The turbine's pressure shell needs two places to screw things in: one for a pressure gauge, one for a vent plug. Design one piece that serves both.

Measure from the shell's outer skin. The shell is 10 mm mild steel plate with a 40 mm hole, square to the surface.

- The gauge has a G1/2 shank 17 mm long, with a 6 mm pilot 3 mm beyond it. It seals at the shank's end on a copper ring of 8 × 14.8 × 4.2 mm, not under its collar.
- The plug has 14 mm of G1/2 thread and a 26 mm collar, which seals on a copper ring of 21 × 26 × 1.5 mm.

Inside is river water at 4.6 bar, and 9 bar during the test. We need 60 a year.

Two different seals have to work in one hole: the plug's on the top face, the gauge's on the floor. I turn the piece from S235 bar, which welds to the shell without trouble.

It is 40 mm in diameter to fill the hole, and 35 mm long: 10 mm in the plate and 25 mm outside. The G1/2 thread is 16.5 mm deep, and its core hole ends 20.1 mm down on a flat floor. With the 4.2 mm ring and the 17 mm shank, the gauge's collar stays 1.1 mm above the top, so that the gauge tightens on the floor. The plug reaches only 12.5 mm in and never bottoms.

An 8 mm hole leads on to the water and leaves the ring its seat. Outside the thread 9.5 mm of wall remains, and the flat top is wide enough for the plug's 26 mm ring.

The part in build123d (millimetres):

```python
"""Tapping boss."""

from build123d import *

SHELL_T = 10
TAP_BOSS_D = 40
TAP_BOSS_H = 25
TAP_BOSS_THREAD = 16.5
PITCH = {3: 0.5, 4: 0.7, 5: 0.8, 6: 1, 8: 1.25, 10: 1.5, 12: 1.75, 16: 2, 20: 2.5, 24: 3, 30: 3.5}
G14, G38, G12, G1 = 13.157, 16.662, 20.955, 33.249  # ISO 228 pipe threads
PITCH |= {G14: 1.337, G38: 1.337, G12: 1.814, G1: 2.309}
DOWN = (Align.CENTER, Align.CENTER, Align.MAX)
CUT = Mode.SUBTRACT


def rectangle(x0, x1, y0, y1, r=0):
    return [(x0, y0, r), (x1, y0, r), (x1, y1, r), (x0, y1, r)]


def outline(corners):
    """A sketch through corners (x, y) or (x, y, radius)."""
    with BuildSketch(mode=Mode.PRIVATE) as sketch:
        Polygon(*(corner[:2] for corner in corners), align=None)
        for x, y, r in (corner for corner in corners if corner[2:] and corner[2]):
            fillet(sketch.vertices().sort_by_distance((x, y, 0))[0], r)
    return sketch.sketch


def turned(profile, mode=Mode.ADD):
    return revolve(Plane.XZ * outline(profile), Axis.Z, mode=mode)


def drill(d, depth, at):
    with Locations(*at):
        Cylinder(d / 2, depth, align=DOWN, mode=CUT)


def drill_size(d):
    return round(d + 1e-6, 1) if d <= 13 else round(2 * d + 1e-6) / 2


def tap(d, depth, at):
    """Blind threads, with the core hole two pitches deeper."""
    drill(d, depth, at)
    drill(drill_size(d - PITCH[d]), depth + 2 * PITCH[d], at)


with BuildPart() as part:
    turned(rectangle(4, TAP_BOSS_D / 2, -SHELL_T, TAP_BOSS_H))
    tap(G12, TAP_BOSS_THREAD, [Pos(0, 0, TAP_BOSS_H)])

result = part.part
```
